This is the handle that an operator in gloves uses to throw a switch through 90°, outside a cabinet. The hand should touch no metal while it pulls.

Take the fixing screw's axis as datum, lever upright. The lever sits on a Ø30 flange with a steel key 11 mm wide, 20 mm high and 7.4 mm long, its middle 1.5 mm below the screw axis at half its length. The key's top and bottom lean 11° to the screw axis. An M6 screw with an 18 mm washer clamps a steel spacer, 9 mm in diameter and 3 mm long, on the key's end.

Switching takes about 5.5 Nm, with at most 70 N at mid-grip. The grip's end must stand 150 N in the direction of movement. Fingers must not slide down toward the hub. Make 50,000 a year.

Glass-filled polyamide insulates the hand and should be strong enough for the 150 N. Injection moulding gives the whole shape at once, parted at mid-thickness on an edge bead.

The tip is 156 mm from the screw axis. Mid-grip is near 115 mm, where 5.5 Nm needs about 48 N. The arm is an I-section with 3.5 mm rims. Where its recess reaches full width, 26 mm up, 150 N at the tip × 130 mm gives about 44 MPa. The neck and socket corners are sharper and need a load test.

The socket is 11.3 mm wide, so the key's flats carry the torque. It is 22.3 mm high because the leaning key sweeps 21.8 mm. Its offset allows one position only. Walls about 4 mm thick run from the socket into the arm, and the rest of the hub is cored. The 9.2 mm hole lets the spacer carry the screw's clamping force.

A collar 74 mm up stops the hand. The grip thickens toward its end.

The part in CadQuery (millimetres):

```python
"""Lever. Points to +z; x = 0 is its middle plane and parting."""

from math import radians, sqrt, tan
import cadquery as cq

DRAFT = 0.6
PLAY = 0.1
FIT = 0.3
KEY_W = 11
KEY_R = 1.5
KEY_L = 7.4
KEY_SLOT = 22.3
KEY_Z = -1.5  # off the screw's axis, so that the lever is fixed one way only
LEVER_HUB_R, HUB_X, GRIP_X = 18, 5.2, 10.2
ROOT, WAIST, TIP = (0, 9.5), (74, 7.5), (143, 12)
LEVER_DRAFT, LEVER_RIM, LEVER_WEB, TIP_WEB, LEVER_STEP = 4, 3.5, 4.5, 2, 120
RECESSES = ((26, 64.5), (86.5, TIP[0]))
BEAD_W, BEAD_H = 3, 1.2
GUARD = (16, 20, 3.4)
CORE_HOLES, CORE_HOLE_D = (44, 110), 4
CORING_X, CORING_W, RIB, KEY_WALL = 2.5, 8.5, 2.5, 4
SPACER_D = 9


def across(x):
    """The plane square to the fixing screw's axis at x; its own axes are y and z."""
    return cq.Plane.named("YZ", (x, 0, 0))


def drafted(wires, x, length, taper):
    """Profiles raised along the fixing screw's axis from x, drawn in by the taper."""
    inset = abs(length) * tan(radians(taper))
    solids = []
    for wire in wires:
        end = wire.offset2D(-inset, "intersection")[0].moved(cq.Location((0, 0, length)))
        solids.append(cq.Solid.makeLoft([wire, end], True))
    return cq.Workplane(obj=cq.Compound.makeCompound(solids).moved(cq.Location(across(x))))


def outer_wires(sketch):
    """The outlines of a sketch's faces."""
    return [face.outerWire() for face in sketch]


def ring(radius):
    """A circle that starts on the lever's middle line."""
    circle = cq.Wire.makeCircle(radius, cq.Vector(0, 0, 0), cq.Vector(0, 0, 1))
    return circle.rotate(cq.Vector(0, 0, 0), cq.Vector(0, 0, 1), 90)


def rounded(width, height, radius, z):
    """A rectangle with round corners, centred at height z."""
    sketch = cq.Sketch().push([(0, z)]).rect(width, height).reset().vertices().fillet(radius)
    return outer_wires(sketch)[0]


def stadium(low, high, inset=0):
    """A tapered, round-ended length of the lever between two heights."""
    def radius(z):
        a, b = (ROOT, WAIST) if z < WAIST[0] else (WAIST, TIP)
        return a[1] + (b[1] - a[1]) * (z - a[0]) / (b[0] - a[0]) - inset

    r0, r1 = radius(low), radius(high)
    slant = (r1 - r0) / (high - low)
    a, b = [(r * sqrt(1 - slant**2), z - r * slant) for r, z in ((r0, low), (r1, high))]
    return (
        cq.Workplane()
        .moveTo(*a)
        .lineTo(*b)
        .threePointArc((0, high + r1), (-b[0], b[1]))
        .lineTo(-a[0], a[1])
        .threePointArc((0, low - r0), a)
        .wire()
        .val()
    )


def lever_coring():
    """The socket's walls run on into the arm's edges: three pockets on each side of them, one between, and one through the guard's outer face."""
    pockets = (
        cq.Sketch()
        .face(ring(LEVER_HUB_R - 2))
        .rect(KEY_W + 2 * KEY_WALL, 2 * LEVER_HUB_R, mode="s")
        .push([(0, -(KEY_W + 1) / 2), (0, (KEY_W + 1) / 2)])
        .rect(2 * LEVER_HUB_R, RIB, mode="s")
        .reset()
        .vertices()
        .fillet(0.8)
    )
    return outer_wires(pockets) + [
        rounded(KEY_W, 4.5, 1.5, LEVER_HUB_R - 1.5),
        rounded(CORING_W, CORING_W, 1.5, WAIST[0] + 1),
    ]


top = TIP[0] + TIP[1] + BEAD_H
outline = outer_wires(
    cq.Sketch()
    .face(ring(LEVER_HUB_R))
    .face(stadium(ROOT[0], WAIST[0]))
    .face(stadium(WAIST[0], TIP[0]))
    .clean()
    .vertices(cq.selectors.BoxSelector((-LEVER_HUB_R, 1, -1), (LEVER_HUB_R, TIP[0] / 1.5, 1)))
    .fillet(3)
)[0]
lower, upper = [stadium(*ends, LEVER_RIM) for ends in RECESSES]

# the flanks spread toward the grip
flanks = (
    cq.Workplane("XZ")
    .moveTo(0, top)
    .lineTo(0, -top)
    .lineTo(HUB_X, -top)
    .lineTo(HUB_X, LEVER_HUB_R)
    .tangentArcPoint((GRIP_X, top), relative=False)
    .close()
    .extrude(top, both=True)
    .mirror("YZ", union=True)
)
lever = (
    drafted([outline], 0, 2 * GRIP_X, LEVER_DRAFT)
    .union(drafted([outline], 0, -2 * GRIP_X, LEVER_DRAFT))
    .intersect(flanks)
)
lever = (
    lever.edges()
    .filter(lambda e: abs(e.Center().x) > HUB_X - PLAY and e.BoundingBox().zlen > PLAY)
    .fillet(0.8)
)

# bead round the edge
bead = outline.offset2D(BEAD_H)[0]
for way in (-1, 1):
    lever = lever.union(drafted([bead], 0, way * BEAD_W / 2, LEVER_DRAFT))

guard = (
    cq.Workplane("XY", origin=(0, 0, WAIST[0]))
    .box(*GUARD)
    .edges("|Z")
    .fillet(3)
    .faces("<Z or >Z")
    .edges()
    .fillet(GUARD[2] / 2 - PLAY)
)
lever = lever.union(guard)

# the grip's end is sunk deeper
sunk = outer_wires(cq.Sketch().face(upper).rect(2 * TIP[1], 2 * LEVER_STEP, mode="s"))
for way in (-1, 1):
    lever = lever.cut(drafted([lower, upper], way * LEVER_WEB / 2, way * GRIP_X, -2))
    lever = lever.cut(drafted(sunk, way * LEVER_WEB / 2, way * (TIP_WEB - LEVER_WEB) / 2, 2))

# socket for the plug's key
lever = lever.cut(drafted([rounded(KEY_W + FIT, KEY_SLOT, KEY_R, KEY_Z)], -HUB_X, KEY_L, DRAFT))

# hub and guard are cored from outside
lever = lever.cut(drafted(lever_coring(), -CORING_X, 2 * GRIP_X, -1))

holes = (
    cq.Workplane("YZ")
    .circle(SPACER_D / 2 + PLAY)
    .pushPoints([(0, z) for z in CORE_HOLES])
    .circle(CORE_HOLE_D / 2)
    .extrude(2 * GRIP_X, both=True)
)
result = lever.cut(holes)
```
